- Softens one face of a steel blade that holds a child's knee from the side; both faces of each blade are padded.
- The blade is 3 mm thick, 114 mm high and reaches 94 mm from its mounting plate. Its free corners have radii of 14 mm at the top and 40 mm at the bottom.
- A belt slot in the blade ends 43 mm from the plate and must stay open.
- A 1 mm cloth pocket follows the blade's outline, with its long edges rounded. It is pulled off for washing.
- At their closest, the two blades' inner faces are 83 mm apart, and they must still hold a knee 75 mm wide.
- Needed: 480 a year.

Two blades 83 mm apart and a 75 mm knee leave 4 mm a side, cloth included. I use 8 mm foam: with the 1 mm cloth the gap closes to 65 mm, so a narrow knee is gripped and the foam has depth to give.

The pad starts 48 mm from the plate, 5 mm clear of the belt slot. Its other edges follow the blade but stay about 4 mm inside it. The foam is cut square while the pocket's edge is round, and this inset lets the cloth draw over it without a hard ridge. That makes the pad 42 mm by 106 mm, with corners of about 10 and 36 mm.

It is flat and the same on both faces, so one shape serves either side of any blade when turned over. At 480 a year a simple steel-rule die pays, and it cuts the sheet cleanly in one stroke. The pad is glued to the blade.

The model, in CadQuery:

```python
"""Knee wing foam."""

import cadquery as cq

KNEE_WING = (94, 114, 8, 14, 40, 48, 34)
PAD_ROUND = 0.7
FOAM_INSET = 0.7


def side_view(y=0):
    """Workplane (x, z) at y; it extrudes toward -y."""
    return cq.Workplane("XZ", origin=(0, y, 0))


def wing(size, start, grow=0):
    length, height, thickness, upper, lower, *_ = size
    half = height / 2 + grow
    return (
        side_view(thickness / 2)
        .polyline([(start, -half), (length + grow, -half), (length + grow, half), (start, half)])
        .close()
        .extrude(thickness)
        .edges("|Y and >X and <Z")
        .fillet(lower + grow)
        .edges("|Y and >X and >Z")
        .fillet(upper + grow)
    )


size = KNEE_WING

foam = wing(size, size[5], -FOAM_INSET * PAD_ROUND * size[2])

result = foam
```
